- For the last 30 mm of a pneumatic cylinder's stroke, a 12 mm boss on the piston enters the end cap. This part must seal round it, so that the trapped air leaves only through a throttle. On the return stroke it must let supply air past at once.
- Datum: the back of the stop disc, x pointing away from the piston.
- It sits in a metal cup 21 mm across, with its floor at x = 4 mm; the floor has a 15 mm hole.
- The disc has a 16 mm bore. Four vents in its back, 5.5 mm wide and 1.2 mm deep, reach out to the cup's wall.
- The boss tapers to 8 mm over its first 3.2 mm and arrives up to 1 mm off centre.
- Up to 13 bar, 2 m/s, greased, -10 to 60 °C.
- Two per cylinder, 10,000 a year.

It has to be a lip seal one way and an open valve the other way, so I let it float. The body is 20 mm across and 3.2 mm thick in a cup 4 mm deep, which leaves 0.8 mm of travel.

Trapped air presses its back on the cup's floor, where it overlaps the 15 mm hole by 2 mm even when pushed to one side. The same air presses the lip on the boss. Supply air lifts it off the floor and passes round its rim: π/4 × (21² - 20²) = 32 mm². A 0.8 mm bevel keeps the way to the vents open.

The lip is 11.4 mm inside, 0.3 mm a side under the boss, and reaches 1.2 mm into the disc's bore. It catches a nose up to (11.4 - 8)/2 = 1.7 mm off centre; the boss's 1 mm and the seal's own 0.5 mm stay within that.

TPU stands the rubbing and is injection-moulded, gated on the rim, away from lip and seat.

CAD program (build123d, mm):

```python
"""Cushion seal. A check valve that floats in the ring's cup, behind the disc. Trapped air presses it on the cup's floor and its lip on the boss;
supply air lifts it off the floor, and passes round its rim and through the disc's vents."""

from build123d import *

CUSHION_SEAT_L = 7
CUSHION_RING_T = 3
CUSHION_SEAL_D, CUSHION_SEAL_X, CUSHION_SEAL_BEVEL = 20, (0.8, CUSHION_SEAT_L - CUSHION_RING_T), 0.8
CUSHION_LIP_X, CUSHION_LIP_D, CUSHION_LIP_T, CUSHION_LIP_ROOT_D = -1.2, 11.4, 0.7, 14.4  # it reaches into the disc's bore

r, lip, (front, back) = CUSHION_SEAL_D / 2, CUSHION_LIP_D / 2, CUSHION_SEAL_X
with BuildPart() as seal:
    with BuildSketch():
        Polygon((front, r - CUSHION_SEAL_BEVEL), (front + CUSHION_SEAL_BEVEL, r), (back, r), (back, lip + 1.2), (CUSHION_LIP_X, lip),
                (CUSHION_LIP_X, lip + CUSHION_LIP_T), (front, CUSHION_LIP_ROOT_D / 2), align=None)
    revolve(axis=Axis.X)

result = seal.part
```
